- Closes one end of a camera head's housing, which holds motors and electronics. The opening is also the way in for fitting and repair.
- Datum: the middle of the housing's end face.
- Housing: aluminium box section, 165.1 wide and 177.8 high, with 9.53 mm walls and outer corners of 12.5 mm radius. The end face may be drilled and tapped.
- Gasket: flat rubber, 1 mm, to be squeezed to 0.8 all round.
- A sun shield hangs over the top 36 mm of the end; its inner face is 6.8 mm from the housing's. It is screwed on from above after the end is closed, and comes off first for repair.
- Load: rain, hosing (IP55) and the gasket's push. No weight hangs on it.
- 80 a year.

A flat plate is enough: aluminium 5052, laser-cut to the housing's outline, so that nothing stands out to catch water. Its thickness is 3.04 mm, because it has to press rubber between its screws and not only keep rain off.

Twelve M4 screws go into the middle of the walls, where 9.53 mm of metal leaves room for a thread. Eight are in the side walls, 77.8 mm either side of the centre, at 68 and 31 mm above the middle and 18.5 and 68 below. Four are in the top and bottom walls, 84.1 mm above and below the centre and 26 mm either side of it. No gap is over 55 mm.

The sun shield decides the screw heads. Gasket and plate take 3.8 of the 6.8 mm, leaving 3. A button head of 2.2 mm fits under the shield; a 4 mm cap head wouldn't.

Six screws, in the side walls only, would save six threads, but they would leave the top and bottom edges bare for 156 mm, and the plate couldn't hold the squeeze there. Solid rubber squeezed by a fifth pushes back with some 0.6 MPa even where it is free to bulge, which is 6 N on each millimetre of wall. A 1 mm sheet gripped over 9.5 mm of wall can hardly bulge, and pushes several times as hard. Even with half the plate's height to stiffen the edge, 0.4 N/mm would bow it by 0.2 mm, the whole squeeze. At the sides, 99 mm between the lower screws would bear only 2 N/mm.

Solid rubber could be too hard even for twelve screws. The gasket's designer is therefore asked for soft closed-cell rubber, still 1 mm thick, whose cells give way: squeezed by a fifth, it pushes back with 0.1 MPa at most. That is 1 N/mm, which would still be too much for the top and bottom edges without their four screws. With them, even the 9.5 mm strip of plate over the wall, which runs on past its screws, would bow by less than 0.02 mm if it bore the push alone. So the plate holds the squeeze all round.

So soft a gasket can't stop the screws: it pushes on each with some 50 N, and an M4 screw easily pulls with 1000. An aluminium ring round each screw, laser-cut from 0.8 mm sheet, 6 mm outside and 4.3 inside, is clamped between plate and housing and sets the gap. The gasket needs twelve holes of 6 mm for these rings, which leave 1.8 mm of rubber over the wall on either side. The housing's designer is asked for M4 threads at all twelve places, six more than the side walls alone would take.

The squeeze is still weakest at the top and bottom edges, and those are the places to watch in the hose test.

The model, in CadQuery:

```python
"""Head cover: x across, y up, z outward. The origin is the middle of its inner face, 0.8 outside the housing's end face."""

import cadquery as cq

CLEAR = {3: 3.4, 4: 4.5, 5: 5.5, 6: 6.6, 8: 9, 10: 11, 12: 13}  # clearance holes, ISO 273 medium, but fine for M12
T_HULL = 3.04
BLOCK_W = 165.1
BLOCK_H = 177.8
BLOCK_WALL = 9.53
COVER_SCREWS = [*((x * (BLOCK_W - BLOCK_WALL) / 2, z) for x in (1, -1) for z in (68, 31, -18.5, -68)),
                *((x, z * (BLOCK_H - BLOCK_WALL) / 2) for x in (26, -26) for z in (1, -1))]  # in the middle of the walls, at most 55 apart

cover = (
    cq.Workplane("XY")
    .rect(BLOCK_W, BLOCK_H)
    .extrude(T_HULL)
    .edges("|Z")
    .fillet(BLOCK_WALL + 3)
    .cut(cq.Workplane("XY").pushPoints(COVER_SCREWS).circle(CLEAR[4] / 2).extrude(T_HULL))
)

result = cover
```
